We need 80,000 pivots a year for the folding arms of a small drone. Depths are from the top face of the frame's upper lug. The lug is 1.45 mm thick with a 2.55 mm hole, and at the rear arms a recess 4.6 mm across lies above it. The plastic arm turns on the pivot between 1.85 and 2.9 mm down, in a 2.6 mm bore. A coil spring with a 2.8 mm inside diameter surrounds it further down. At 12.0 mm is the flat floor inside a steel cup, which the pivot must hold up against 51 N of spring force. The cup's base is 2.3 mm thick and tapped M2 from below up to a relief in its floor, 2.1 mm across and 0.45 mm deep. A hard landing puts about 175 N sideways on it at the arm. It is fitted from above with a hand driver, must not work loose, and sees outdoor damp.

A shoulder screw is pivot and fastener at once. The plain shank, 2.5 mm by 12.0 mm, stops on the cup, so tightening can't pinch the arm. Below it an M2 end 2.3 mm long, threaded over 1.9 mm, fills the cup's base, secured with thread lock.

Sideways, the shank is a beam between the lug's middle and the cup. The load acts 1.65 mm from one end of an 11.3 mm span: 175 x 1.65 x 9.6 / 11.3 = 245 N mm, or about 160 MPa in a 2.5 mm round. Stainless 304 takes that and the damp. The spring's 51 N gives only about 25 MPa in the thread.

The button head is 4.2 mm across and 1.1 mm high, inside its recess, with a 1.3 mm hexagon socket. Such a stepped round shape suits heading in two blows and a rolled thread, which waste almost no metal.

The model, in FreeCAD:

```python
"""Hinge pin."""

import math
import FreeCAD as App
import Part
from FreeCAD import Vector

ROOT_H = 8.4
PIN_D = 2.5
LUG_UNDER = -4.5
LUG_TOP = ROOT_H + 1.5
CAM_FOOT = LUG_UNDER + 0.1
CAM_BASE = 2.3
CAM_TAP = 2
PIN_HEAD, PIN_SOCKET, PIN_SHOULDER, PIN_END = (4.2, 1.1), (1.3, 1), CAM_FOOT + CAM_BASE - LUG_TOP, CAM_FOOT - LUG_TOP


def make_hinge_pin():
    """M2 shoulder screw with a button head and a hexagon socket; it draws the steel cup, the hinge's fixed cam, up against the spring, and is set with thread lock."""
    r, (d, h), (across, deep) = PIN_D / 2, PIN_HEAD, PIN_SOCKET
    profile = [(0, h), (1.2, h), (d / 2, 0.35), (d / 2, 0), (r, 0), (r, PIN_SHOULDER), (CAM_TAP / 2, PIN_SHOULDER), (CAM_TAP / 2, PIN_END + 0.2), (CAM_TAP / 2 - 0.2, PIN_END), (0, PIN_END)]
    points = [Vector(x, 0, z) for x, z in profile]
    pin = Part.Face(Part.makePolygon(points + points[:1])).revolve(Vector(0, 0, 0), Vector(0, 0, 1), 360)

    corner = across / 2 / math.cos(math.pi / 6)
    points = [Vector(corner * math.cos(i * math.pi / 3), corner * math.sin(i * math.pi / 3), h) for i in range(6)]
    socket = Part.Face(Part.makePolygon(points + points[:1])).extrude(Vector(0, 0, -deep))
    return pin.cut(socket)


result = make_hinge_pin()
Part.show(result)
```
